- Closes a battery module's front, carries its equipment and offers side grips for steering the hoisted module.
- Places are (x, z) from the centre line and underside.
- Welded frame: M5 threads at (±240, 28/200), up to 0.8 mm out; M5 stacking screw at (−240, 9); optional rack screws M6 at (±247.5, 69/159).
- Fan: M4 screws on 105 mm square about (0, 114). Air duct behind: 114 mm bore, 4 mm pegs at (±53, 45/183), (−213, 141), (−89, 141/220); 14.3 mm lead bush at (−20, 188).
- Terminal sleeves: 29.6 × 38.6 mm about (−186/−115.5, 101.5); M4 screws at z 96, 22 mm either side, and at z 128 above.
- Monitor board: 5 mm ahead, M4 on 105 × 165 mm about (140, 114); four headers face backward at (86, 114), (128, 164), (86, 164) and (190, 144), and need openings of 24 × 38, 28 × 24, 22 × 20 and 20 × 16 mm.
- 7.5 mm cable, tied at x −150/−66/78, z 12/216. Earth screw M4 at (160, 217).
- Module pitch 530.5 × 250 mm. 32,000 yearly.

Nearly everything on this plate is screwed on from the front, so the sheet itself should supply the threads, spacers and cable holds. At 32,000 a year, dies can form all of them in one piece of 2 mm DC01, which is then tapped and powder-coated, with threads and earth seats left bare.

- Eleven M4 threads have collars drawn 1.5 mm to the rear. That gives 3.5 mm of thread, or five turns; plain sheet would give fewer than three.
- Four embossed seats hold the board 5 mm off the plate without loose spacers, and windows let its headers through to the wires behind.
- Six lanced bridges take the cable ties. They are 8 mm wide, so the 7.5 mm cable lies on flat metal.
- The grips are folded from the plate's sides, 70 mm high, with 30 mm for fingers in front of the posts. Fingers reach round their free edges, and the hoisted module could crush them in passing a standing neighbour: grips as wide as the frame, to x ±260, would end only 7.5 mm from its plate. So they end at x ±238: that leaves 25 mm for fingers even when the module swings 4.5 mm and touches its neighbour, and a 6 mm lip to steer by.
- Holes for the frame's M5 threads are 6.6 mm, which takes up its 0.8 mm error.

The model, in CadQuery:

```python
"""Front plate."""

import math
import cadquery as cq

FRONT_W, FRAME_W = 526, 520
SIDES = (-1, 1)
CLEAR = {3: 3.4, 4: 4.5, 5: 5.5, 6: 6.6, 8: 9}  # clearance holes, ISO 273 medium
COLLAR_H = {4: 1.5, 5: 1.5, 6: 2, 8: 2.5}  # of threads in sheet
TUBE = 40
POST_X = (FRAME_W - TUBE) / 2
STACK_SCREW_Z = 9
RACK_X, RACK_PITCH, RACK_SLOT = 247.5, 90, (15, 10)
LEAD_W = 24
PLATE_T, PLATE_H, PLATE_R = 2, 228, 5
MID_Z = PLATE_H / 2
HANDLE_X, HANDLE_H, HANDLE_OUT = 230, 70, 30
HANDLE_END = 238  # leaves 25 for fingers beside a neighbour's plate that touches this one
STUD_Z = [MID_Z + s * 86 for s in SIDES]
TERMINAL_X = {"plus": -186, "minus": -115.5}
TERMINAL_Z = 96
PAD_UP, PAD_DOWN = 22, 11  # the lead bar's end, from its bolt
TERMINAL_EARS = [(-22, 0), (22, 0), (0, 32)]
TERMINAL_WALL = 2.5
TERMINAL_PLAY = 0.3
TERMINAL_ROOT = 0.7
FAN_PITCH = 105
SPOUT_D = 114
SPOUT_PEGS = (106, 138)
PEG_D = 4
PEG_PLAY = 0.7
WING_PEGS = [(-213, 141), (-89, 141), (-89, 220)]
FAN_LEAD_AT = (-20, 188)
FAN_LEAD_HOLE = 15
CHAIN_UP = 102
BRIDGE = (24, 8, 4)  # lanced for a cable tie: long, wide, high; wider than the cable, which so stays off its edges
CHAIN_TIE_X, COVER_EARTH_AT = (78, -66, -150), (160, 217)
BOARD_X = 140
BOARD_LIFT = 5
BOARD_SCREWS = (105, 165)
BOARD_SEAT = 12
HEADERS = {"taps": ((-54, 0), (2, 9), 2, (24, 38)), "thermistors": ((-12, 50), (4, 2), 2, (28, 24)),
           "supply": ((-54, 50), (2, 1), 2.5, (22, 20)), "fan": ((50, 30), (3, 1), 2.5, (20, 16))}


def leaning(high, angle):
    """How far a face with this draft leans over its height."""
    return high * math.tan(math.radians(angle))


def grid(pitch, at=(0, 0)):
    """The four corners of a rectangle."""
    return [(at[0] + i * pitch[0] / 2, at[1] + j * pitch[1] / 2) for i in SIDES for j in SIDES]


def window(places, size, r):
    """Cutters for windows with round corners."""
    return cq.Workplane("XZ").pushPoints(places).rect(*size).extrude(PLATE_T).edges("|Y").fillet(r)


def hump(side, y, t):
    """The outside (side 1) or inside (side -1) of a bridge along x, rising to the front from y."""
    long, wide, high = BRIDGE
    foot = (long + side * leaning(t, 45 / 2)) / 2
    return (
        cq.Workplane("XY")
        .polyline([(-foot, y), (foot, y), (foot - high, y - high), (high - foot, y - high)])
        .close()
        .extrude(wide / 2, both=True)
        .edges("|Z")
        .edges("<Y")
        .fillet(t / 2)
    )


def cone(d, h, y):
    """A cone with 45 degree walls, rising to the front from y."""
    return cq.Workplane(obj=cq.Solid.makeCone(d / 2 + h, d / 2, h, cq.Vector(0, y, 0), cq.Vector(0, -1, 0)))


TERMINAL_WINDOW = (LEAD_W + 2 * TERMINAL_PLAY, PAD_UP + PAD_DOWN + 2 * TERMINAL_PLAY)
TERMINAL_SLEEVE = tuple(size + 2 * TERMINAL_WALL for size in TERMINAL_WINDOW)
SLEEVE_UP = (PAD_UP - PAD_DOWN) / 2
TERMINAL_SCREWS = [(x + dx, TERMINAL_Z + dz) for x in TERMINAL_X.values() for dx, dz in TERMINAL_EARS]
FAN_SCREWS = grid((FAN_PITCH, FAN_PITCH), (0, MID_Z))
HOOD_SCREWS = grid(BOARD_SCREWS, (BOARD_X, MID_Z))
PLATE_THREADS = [*TERMINAL_SCREWS, *FAN_SCREWS, COVER_EARTH_AT]
CHAIN_TIES = [(x, MID_Z + s * CHAIN_UP) for s in SIDES for x in CHAIN_TIE_X]
PEGS = grid(SPOUT_PEGS, (0, MID_Z)) + WING_PEGS
STUDS = [(s * POST_X, z) for s in SIDES for z in STUD_Z]


def front_sheet():
    """The front plate as cut and folded."""
    t = PLATE_T
    root = HANDLE_X - 2 * t
    plate = (
        cq.Workplane("XZ")
        .moveTo(0, MID_Z)
        .rect(FRONT_W, PLATE_H)
        .extrude(t)
        .edges("|Y")
        .fillet(PLATE_R)
        .moveTo(0, MID_Z)
        .circle(SPOUT_D / 2)
        .cutBlind(t)
        # for mounting in a rack
        .pushPoints(grid((2 * RACK_X, RACK_PITCH), (0, MID_Z)))
        .slot2D(*RACK_SLOT)
        .cutBlind(t)
        # the handles are folded out of these
        .pushPoints([(s * FRONT_W / 2, MID_Z) for s in SIDES])
        .rect(FRONT_W - 2 * root, HANDLE_H + 2 * t)
        .cutBlind(t)
        # tapped M4
        .pushPoints(PLATE_THREADS)
        .circle(2)
        .cutBlind(t)
        # wide, for the welded frame's tolerance
        .pushPoints([*STUDS, (-POST_X, STACK_SCREW_Z)])
        .circle(CLEAR[6] / 2)
        .cutBlind(t)
        .pushPoints(PEGS)
        .circle((PEG_D + PEG_PLAY) / 2)
        .cutBlind(t)
        .pushPoints([FAN_LEAD_AT])
        .circle(FAN_LEAD_HOLE / 2)
        .cutBlind(t)
    )
    sleeves = [(x, TERMINAL_Z + SLEEVE_UP) for x in TERMINAL_X.values()]
    plate = plate.cut(window(sleeves, [size + 2 * TERMINAL_ROOT for size in TERMINAL_SLEEVE], 1))
    for (x, y), _, _, size in HEADERS.values():  # the board's headers reach through
        plate = plate.cut(window([(BOARD_X + x, MID_Z + y)], size, 5))

    handle = (
        cq.Workplane("XY", origin=(0, 0, MID_Z - HANDLE_H / 2))
        .moveTo(root - t, 0)
        .hLineTo(HANDLE_X - t)
        .tangentArcPoint((2 * t, -2 * t))
        .vLineTo(t - HANDLE_OUT)
        .tangentArcPoint((t, -t))
        .hLineTo(HANDLE_END)
        .vLine(-t)
        .hLineTo(HANDLE_X + 2 * t)
        .tangentArcPoint((-2 * t, 2 * t))
        .vLineTo(-2 * t)
        .tangentArcPoint((-t, t))
        .hLineTo(root - t)
        .close()
        .extrude(HANDLE_H)
    )
    plate = plate.union(handle).union(handle.mirror("YZ"))

    # the sharp corners of the handles and of the plate beside them
    return (
        plate.edges("|Y")
        .filter(lambda e: abs(e.Center().x) > HANDLE_END - 1 and abs(e.Center().z - MID_Z) < HANDLE_H / 2 + 2 * t)
        .fillet(1.5)
    )


t = PLATE_T
plate = front_sheet()

collars = cq.Workplane("XZ").pushPoints(PLATE_THREADS).circle((4 + t) / 2).circle(4 / 2).extrude(-COLLAR_H[4])
plate = plate.union(collars)

for x, z in CHAIN_TIES:
    plate = plate.union(hump(1, -t, t).translate((x, 0, z))).cut(hump(-1, 0, t).translate((x, 0, z)))

for x, z in HOOD_SCREWS:  # the board's seats, tapped M4
    plate = plate.union(cone(BOARD_SEAT, BOARD_LIFT, -t).translate((x, 0, z)))
    plate = plate.cut(cone(BOARD_SEAT, BOARD_LIFT, 0).translate((x, 0, z)))
plate = plate.cut(cq.Workplane("XZ").pushPoints(HOOD_SCREWS).circle(4 / 2).extrude(t + BOARD_LIFT))

result = plate
```
